- Motor pinion for a 6 : 1 rotor drive in a toy; four per craft, so 400,000 a year.
- Motor shaft: 1 mm, standing 5 mm out of the motor's face, with a 1.06 mm knurl from 1 to 5 mm out.
- Mating gear: acetal, 66 teeth, module 0.3, 20° pressure angle, profile shift -0.3. Centre distance 11.58 mm; its 2 mm face lies 2.2 to 4.2 mm from the motor's face.
- Speed: about 40,000 rpm at full throttle.
- Torque: 1.6 mN·m running, 8.1 mN·m when the rotor is held.
- The motor is inserted with the pinion on it, through a 5 mm hole.
- Dry running, no grease renewed.

Six to one against 66 teeth gives 11 teeth. So few would be badly undercut, so I shift the profile by +0.3, which nearly removes it and matches the gear's -0.3. The tips are then 4.1 mm across and pass the 5 mm hole.

With the rotor held, the tooth force is 8.1 / 1.65 = 4.9 N. Over the gear's 2 mm face, with a form factor of about 0.3, the root sees 27 MPa, which nylon bears briefly. Nylon also runs quietly on acetal without grease.

The toothed length is 3.4 mm, so the gear's face stays covered if either part sits a little off. A 1 mm collar beyond the teeth lengthens the grip and takes the mould's gate. The bore is 0.09 mm smaller than the knurl. Teeth and bore are moulded in the same half, so they run true.

CAD program (FreeCAD, mm):

```python
"""Pinion. z = 0 is its toothed end, 4.8 mm out from the motor's face; +z runs toward the motor, so the collar is next to it."""

import math
import FreeCAD as App
import Part
from FreeCAD import Vector

LEAD_IN = 0.3
DRAFT = 1
MODULE = 0.3
PINION_TEETH = 11
SHIFT = 0.3
BACKLASH = 0.04
PINION_L = 3.4
PINION_GRIP = 0.09
PINION_COLLAR = (2.8, 1)
MOTOR_KNURL_D = 1.06


def tan(degrees):
    return math.tan(math.radians(degrees))


def polar(r, degrees):
    return Vector(r * math.cos(math.radians(degrees)), r * math.sin(math.radians(degrees)), 0)


def post(d, z0, z1, draft=DRAFT):
    """A round of diameter d at z0 that narrows by its draft toward z1."""
    return Part.makeCone(d / 2, d / 2 - (z1 - z0) * tan(draft), z1 - z0, Vector(0, 0, z0))


def gear_face(teeth, shift):
    """Teeth of 20 degrees, the first on +x."""  # each flank is one arc through three points of the involute
    pitch, pressure, step = MODULE * teeth / 2, math.radians(20), 360 / teeth
    base, tip, root = pitch * math.cos(pressure), pitch + MODULE * (1 + shift), pitch - MODULE * (1.25 - shift)
    involute = lambda r: math.tan(math.acos(base / r)) - math.acos(base / r)
    thick = MODULE * (math.pi / 2 + 2 * shift * math.tan(pressure)) - BACKLASH
    half = lambda r: math.degrees(thick / (2 * pitch) + involute(pitch) - involute(max(r, base)))
    start = max(root, base)
    edges = []
    for at in (k * step for k in range(teeth)):
        for side in (-1, 1):
            edges.append(Part.Arc(*(polar(r, at + side * half(r)) for r in (start, (start + tip) / 2, tip))).toShape())
            if root < base:
                edges.append(Part.LineSegment(polar(root, at + side * half(root)), polar(base, at + side * half(base))).toShape())
        edges.append(Part.Arc(*(polar(tip, at + side * half(tip)) for side in (-1, 0, 1))).toShape())
        edges.append(Part.Arc(*(polar(root, at + a) for a in (half(root), step / 2, step - half(root)))).toShape())
    return Part.Face(Part.Wire(Part.sortEdges(edges)[0]))


def make_pinion():
    bore, top = (MOTOR_KNURL_D - PINION_GRIP) / 2, PINION_L + PINION_COLLAR[1]
    pinion = gear_face(PINION_TEETH, SHIFT).extrude(Vector(0, 0, PINION_L))
    pinion = pinion.fuse(post(PINION_COLLAR[0], PINION_L, top)).removeSplitter()
    hole = Part.makeCylinder(bore, top)
    lead_in = Part.makeCone(bore, bore + LEAD_IN / 2, LEAD_IN, Vector(0, 0, top - LEAD_IN))
    return pinion.cut(hole).cut(lead_in)


result = make_pinion()
Part.show(result)
```
